- The right foot's base plate on a standing, hugging robot of 84 N that may not be fixed to the floor.
- Datum: the point below the ankle. The left foot mirrors this one about a plane 85 mm inward.
- Floor patch for both feet: 450 mm wide, 400 mm deep.
- On top stand two cross bars, 98 mm long and 6 mm thick, 53 mm ahead of and behind the datum. Each has M3 threads 38 mm to either side.
- A toe cover is screwed on with M3, 35 mm to either side and 136 mm ahead.
- A rubber pad is glued beneath.
- Parked, the weight falls 24 mm behind the ankles. A 12 N pull at 846 mm height, forward or back, must not tip it.
- Worst load: 42 N on the heel's edge.
- 2 a year.

Tipping sets the length. A 12 N pull at 846 mm shifts the load by 12 x 846 / 84 = 121 mm, so a stiff sole needs 97 mm ahead of the ankle and 145 mm behind. I give it 143 and 164 mm. It reaches 93 mm outward for sideways stability but only 50 mm inward, which leaves 70 mm between the feet.

It is a flat laser cut in 3 mm 6061-T6, chamfered on both faces and polished. The outer corners have 10 mm radii and the inner ones 3 mm.

Two windows, 76 x 86 mm under the ankle and 76 x 84 mm behind it, take out weight. A 22 mm band between them carries the rear bar's screws. Beside the rear window 67 mm of width remains, and with 42 N on the heel's edge it sees about 38 MPa, well under yield. Stiffness sets the thickness: at 2 mm that load would bend the 108 mm behind the rear bar by about 4°, and the robot would lean back with it. Its weight, some 500 mm up, would move another 35 mm back, which leaves 164 - 24 - 35 = 105 mm of the 121 mm needed, and it would tip backward at about 10 N, not 12 N. At 3 mm the plate bends by 1.2°, the weight moves 10 mm, and the 155 mm needed behind the ankle fit in the 164 mm. I ask the toe cover's designer for screws 10 mm long, as 8 mm would only end flush with their lock nuts. The bars' 8 mm screws still have 5 mm of thread. The six screw holes are 3.4 mm.

The part in FreeCAD (millimetres):

```python
"""Right sole. The chamfers on its edges, 0.2 to 0.3 mm, aren't drawn."""

import FreeCAD as App
import Part
from FreeCAD import Vector

THICK = 3  # at 2 the heel bends by 4°, and the robot tips too soon
FREE3 = 3.4
RISER_Y = 53
RISER_SCREW_X = 38
FOOT_SCREWS = [(x, y) for x in (-RISER_SCREW_X, RISER_SCREW_X) for y in (-RISER_Y, RISER_Y)]
SOLE_IN, SOLE_OUT, SOLE_TOE, SOLE_HEEL = -50, 93, -143, 164
TOE_SCREWS = [(-35, -136), (35, -136)]
THROUGH = 400


def upright_edges(box):
    middle = box.BoundBox.Center.z
    return [e for e in box.Edges if abs(e.CenterOfMass.z - middle) < 0.01]


def holes(d, spots):
    return [Part.makeCylinder(d / 2, 2 * THROUGH, Vector(x, y, -THROUGH)) for x, y in spots]


def windows(w, h, radius, spots=((0, 0),)):
    pattern = []
    for x, y in spots:
        box = Part.makeBox(w, h, 2 * THROUGH, Vector(x - w / 2, y - h / 2, -THROUGH))
        pattern.append(box.makeFillet(radius, upright_edges(box)))
    return pattern


def sole_blank():
    blank = Part.makeBox(SOLE_OUT - SOLE_IN, SOLE_HEEL - SOLE_TOE, THICK, Vector(SOLE_IN, SOLE_TOE, 0))
    for side, radius in ((SOLE_IN, 3), (SOLE_OUT, 10)):
        corners = [e for e in upright_edges(blank) if abs(e.CenterOfMass.x - side) < 0.01]
        blank = blank.makeFillet(radius, corners)
    return blank


def make_left_sole():
    p = sole_blank()
    p = p.cut(holes(FREE3, FOOT_SCREWS + TOE_SCREWS))
    p = p.cut(windows(76, 86, 10) + windows(76, 84, 10, [(0, 107)]))  # under the ankle and behind it
    return p


result = make_left_sole().mirror(Vector(0, 0, 0), Vector(1, 0, 0))
Part.show(result)
```
